This plate closes the front of a 19-inch rack panel and carries the tray behind it. Datum: middle of the lower front edge; x across, y rearward, z up, in mm.
- Rack: 482.6 wide, within 44.45 high, M6 screws on 465.1 x 31.75, opening 450. Panels sit directly above and below.
- Three socket groups, 127.4 x 13.3, come through flush at x 0 and ±144, centred on z 18.15.
- The tray's front wall starts at y 1.8. Its floor rests at z 1.5, with 3.1 holes at x ±47.4, ±96.6, ±191.4, y 10.25. Its sides' inner faces are at x ±218.7, with holes at y 10.25, z 28 and 36. Rivets are 3 mm, countersunk, head 5.4 x 120 degrees.
- A sliding cover, 442 wide, top at z 42, must have its front edge hidden. Its top has two slots for parts that reach down through it: 3.8 wide, at x ±217.5, open at the front and ending at y 16.5.
- Cables pull the tray down with 50 N at y 104.
- Black front; 30,000 a year.

The cables' moment about the rivets is 50 x 94 = 4,700 N·mm. A lower flange alone would take it by prying, so both flanges work. They are 16 deep, and the top one's ends turn down as hangers against the tray's sides. Between the floor and the side rivets the lever is about 30.5, which leaves 77 N a hanger.

The sheet is 1.5 galvanised steel. That puts the lower flange's upper face at z 1.5, where the floor rests, and takes a 5.4 countersunk head flush, clear of the panel below. The top flange's underside is at 42.2, so the cover slips under with 0.2 to spare.

Each window is 128.4 x 14.3, 0.5 clear all round. The slots of 11 x 7.5 give the M6 screws play.

A progressive die pierces and folds the plate, then it is powder coated. Reliefs 1.5 wide part the flanges from the ears, and further cuts free the hangers' bends. Reliefs of 0.8 would be only about half the sheet's thickness, too thin for a punch that must last at 30,000 a year. The upper two must also lie outside the cover, which is 442 wide: beside flanges of 440 they would bare the corners of its front edge. So the flanges are 443 wide, which hides the cover with 0.5 to spare at each side, and the notches for them 446. That still enters the opening of 450 and leaves 4 between notch and rack slots.

The part in FreeCAD (millimetres):

```python
"""Front plate."""

import math

import FreeCAD as App
import Part
from FreeCAD import Vector

PANEL_W, PANEL_H, PLATE_T, CORNER_R = 482.6, 43.7, 1.5, 2
RACK_PITCH, RACK_SLOT = (465.1, 31.75), (11, 7.5)
FLANGE_W, FLANGE_D = 443, 16  # wider than the cover, to hide its front corners
RELIEF, HANGER_Y = (1.5, 3.8), 4.5  # reliefs beside each flange and before each hanger, as wide as the sheet is thick
PORT_PITCH, GROUP_PITCH = 15.8, 144
WINDOW, WINDOW_Z = (128.4, 14.3), 18.15
RIVET_Y = (HANGER_Y + FLANGE_D) / 2
SIDE_RIVET_Z = (28, 36)
RIVET_HOLE = 3.1
RIVET_HEAD = 5.4
RIVET_CONE = 120
HANGER_Z = 23  # hangers: the top flange's ends turn down inside the cover and carry the tray's sides
BODY_W = 442
COVER_T = 0.8
TRAY_T = 1
SIDE_X = BODY_W / 2 - COVER_T - 0.5
EARTH_POSTS = [(i * PORT_PITCH, 24.5) for i in (-3, 0, 3)]
GROUPS = [i * GROUP_PITCH for i in (-1, 0, 1)]
FLOOR_RIVETS_AT = [(g + x, RIVET_Y) for g in GROUPS for x, _ in EARTH_POSTS[::2]]  # between the ports, clear of the solder tails under their contacts
HANGER_X = SIDE_X - TRAY_T

X, Y, Z = Vector(1, 0, 0), Vector(0, 1, 0), Vector(0, 0, 1)


def block(width, depth, height, x, y, z):
    """Box centred on x, with its front at y and its base at z."""
    return Part.makeBox(width, depth, height, Vector(x - width / 2, y, z))


def fillet(shape, radius, axis, where=lambda c: True):
    """Fillet the straight edges along axis whose centres satisfy where."""
    edges = [
        e
        for e in shape.Edges
        if isinstance(e.Curve, Part.Line)
        and abs(e.Curve.Direction.dot(axis)) > 0.999
        and where(e.CenterOfMass)
    ]
    return shape.makeFillet(radius, edges)


t = PLATE_T
panel = fillet(block(PANEL_W, t, PANEL_H, 0, 0, 0), CORNER_R, Y)

r = RACK_SLOT[1] / 2
c = RACK_SLOT[0] / 2 - r
slot_wire = Part.Wire([
    Part.LineSegment(Vector(-c, 0, -r), Vector(c, 0, -r)).toShape(),
    Part.Arc(Vector(c, 0, -r), Vector(c + r, 0, 0), Vector(c, 0, r)).toShape(),
    Part.LineSegment(Vector(c, 0, r), Vector(-c, 0, r)).toShape(),
    Part.Arc(Vector(-c, 0, r), Vector(-c - r, 0, 0), Vector(-c, 0, -r)).toShape(),
])
slot = Part.Face(slot_wire).extrude(Vector(0, t, 0))
slots = [
    slot.translated(Vector(i * RACK_PITCH[0] / 2, 0, PANEL_H / 2 + j * RACK_PITCH[1] / 2))
    for i in (-1, 1)
    for j in (-1, 1)
]
# room for the flanges and their reliefs
notches = [block(FLANGE_W + 2 * RELIEF[0], t, RELIEF[1], 0, 0, z) for z in (0, PANEL_H - RELIEF[1])]
panel = panel.cut(slots + notches)

flanges = fillet(
    block(FLANGE_W, FLANGE_D, PANEL_H, 0, 0, 0), 2 * t, X, lambda c: c.y < 0.01
).cut(
    fillet(block(FLANGE_W, FLANGE_D, PANEL_H - 2 * t, 0, t, t), t, X, lambda c: c.y < t + 0.01)
)
flanges = fillet(flanges, CORNER_R, Z, lambda c: c.y > FLANGE_D - 0.01 and c.z < t)

# hangers, with their reliefs
relief_w = 2 * (FLANGE_W / 2 - HANGER_X + 2 * t + RELIEF[0])
reliefs = [
    block(relief_w, FLANGE_D, 2 * t, s * FLANGE_W / 2, 2 * t, PANEL_H - 2 * t) for s in (-1, 1)
]
hanger_d, hanger_h = FLANGE_D - HANGER_Y, PANEL_H - HANGER_Z
hangers = fillet(
    block(2 * HANGER_X, hanger_d, hanger_h, 0, HANGER_Y, HANGER_Z),
    2 * t, Y, lambda c: c.z > PANEL_H - 0.01,
).cut(
    fillet(
        block(2 * (HANGER_X - t), hanger_d, hanger_h, 0, HANGER_Y, HANGER_Z - t),
        t, Y, lambda c: c.z > PANEL_H - t - 0.01,
    )
)
hangers = fillet(hangers, CORNER_R, X, lambda c: c.z < HANGER_Z + 0.01)

side_rivets = [
    Part.makeCylinder(RIVET_HOLE / 2, BODY_W, Vector(-BODY_W / 2, RIVET_Y, z), X)
    for z in SIDE_RIVET_Z
]

windows = [block(WINDOW[0], t, WINDOW[1], g, 0, WINDOW_Z - WINDOW[1] / 2) for g in GROUPS]

# from below
cone_h = RIVET_HEAD / 2 / math.tan(math.radians(RIVET_CONE / 2))
floor_rivets = [
    Part.makeCylinder(RIVET_HOLE / 2, t, Vector(x, y, 0)).fuse(
        Part.makeCone(RIVET_HEAD / 2, 0, cone_h, Vector(x, y, 0))
    )
    for x, y in FLOOR_RIVETS_AT
]

plate = panel.fuse(flanges.cut(reliefs)).fuse(hangers).removeSplitter()
plate = plate.cut(windows + floor_rivets + side_rivets).removeSplitter()

result = plate
Part.show(result)
```
